- The upright shaft that turns a robot's camera head by ±90°.
- Datum: its axis, at the upper bearing's top face; z is up.
- Bearings 6805 (25 × 37 × 7 mm): z = -7 to 0 and -48 to -41, with a spacer between their inner rings, 25.2 mm inside, 28.6 mm outside and 34 mm long.
- Below them: a 2 mm washer with a 20 mm bore, and an M20 × 1 lock nut 6 mm high.
- Belt pulley: 25 mm bore, z = 0 to 20.5, with four M4 threads in its top on a 34 mm circle, 45° off the head's long axis.
- Head: its foot, 30 × 52 mm, stands at z = 40.65 and brings two M5 screws at ±19 mm on its long axis.
- Rain seal for a 60 mm shaft, z = 32.7 to 39.7; the fixed collar below it has a 63 mm bore.
- Three leads, 4.5, 4.5 and 2.5 mm, run down the middle.
- Loads: 3.9 kg; a 150 N hand 143 mm off the axis; 2.2 N m of drive.
- 200 a year.

The hand decides the strength: 150 N × 0.143 m = 21 N m. A 25 mm shaft with a 14 mm bore sees 16 MPa, so 6061-T6 is ample, and it keeps weight off the top of the robot. The bore passes all three leads side by side. They twist against its lower edge whenever the head turns, and a sharp one would chafe them through, so it is rounded to a 1 mm radius.

The shaft is turned in two chuckings, with both bearing seats in the second so that they are true to each other.

The seal sets the neck at 60 mm, which also gives the head's foot a broad seat. The neck's underside clamps the pulley on the upper bearing. Four M4 screws go down through the neck into the pulley, their heads in bores 8 mm deep, so that the foot sits flat. They carry the drive without a key. But the bores reach 17 mm × cos 45° + 4 mm = 16 mm from the middle, and the foot covers only 15 mm. Left empty, each bore would stay open by 1 mm above the rain seal, and water could run in past the screws to the pulley and the bearings. So the four bores are filled flush with silicone sealant, 4 mm deep over the screw heads, before the head goes on. It has to be dug out again if the pulley is to come off.

At the bottom the 25 mm seat ends 0.5 mm inside the lower bearing, so the nut clamps the bearing and not the shoulder. A groove runs the thread out. The shaft is anodised black.

CAD program (OpenSCAD, mm):

```openscad
// Pan shaft.

$fn = 96;
eps = 0.01;

CLEAR_M4 = 4.5;  // clearance hole
RELIEF_W = 2;
SIDES = [1, -1];

NECK_D = 60;
NUT_THREAD = [20, 1];  // KM4, DIN 981: thread, pitch
PAN_PLATE_Z = 931;
PAN_PLATE_T = 6.35;
NECK_TOP = 978;
PAN_AT_Z = PAN_PLATE_Z + PAN_PLATE_T;  // the datum's height in the robot: the upper bearing's top face
PULLEY_L = 20.5;
PAN_HOUSING_L = 48;
NECK_H = NECK_TOP - PAN_AT_Z;
PAN_BORE = 14;
PAN_SHOULDER = 0.5 - PAN_HOUSING_L;
PAN_SHAFT_END = -PAN_HOUSING_L - 10;
BORE_FILLET = 1;  // the leads twist against this edge

// The profile's points from a shoulder, through a DIN 76 groove, onto the thread that runs that way.
function relief(d, pitch, shoulder, way) =
    let (root = d / 2 - 0.8 * pitch, end = shoulder + way * RELIEF_W)
    [[root, shoulder], [root, end], [d / 2, end]];

function arc(centre, r, from, to, steps = 24) =
    [for (i = [0:steps])
        let (a = from + (to - from) * i / steps)
        centre + r * [cos(a), sin(a)]];

PAN_SHAFT_PROFILE = concat(
    [
        [PAN_BORE / 2, NECK_H],
        [NECK_D / 2 - 1, NECK_H],
        [NECK_D / 2, NECK_H - 1],
        [NECK_D / 2, PULLEY_L],
        [12.5, PULLEY_L],
        [12.5, PAN_SHOULDER + 0.5],
        [12, PAN_SHOULDER]
    ],
    relief(NUT_THREAD[0], NUT_THREAD[1], PAN_SHOULDER, -1),
    [
        [10, PAN_SHAFT_END + 0.7],
        [9.3, PAN_SHAFT_END]
    ],
    arc([PAN_BORE / 2 + BORE_FILLET, PAN_SHAFT_END + BORE_FILLET], BORE_FILLET, 270, 180)
);
PULLEY_CBORE = [8, 8];  // filled flush with silicone over the screw heads, as the head's foot leaves 1 mm of each open

module polar(radius, count, start = 0) {
    for (k = [0:count - 1])
        rotate([0, 0, start + 360 * k / count])
            translate([radius, 0, 0])
                children();
}

// A hole from the neck's top face down into the work.
module drill(d, depth) {
    translate([0, 0, NECK_H - depth])
        cylinder(d = d, h = depth + eps);
}

module pan_shaft() {
    difference() {
        rotate_extrude()
            polygon(PAN_SHAFT_PROFILE);

        polar(17, 4, 45) {
            drill(CLEAR_M4, NECK_H - PULLEY_L + eps);
            drill(PULLEY_CBORE[0], PULLEY_CBORE[1]);
        }

        for (side = SIDES)
            translate([0, side * 19, 0])
                drill(5, NECK_H - PULLEY_L + eps);  // M5
    }
}

pan_shaft();
```
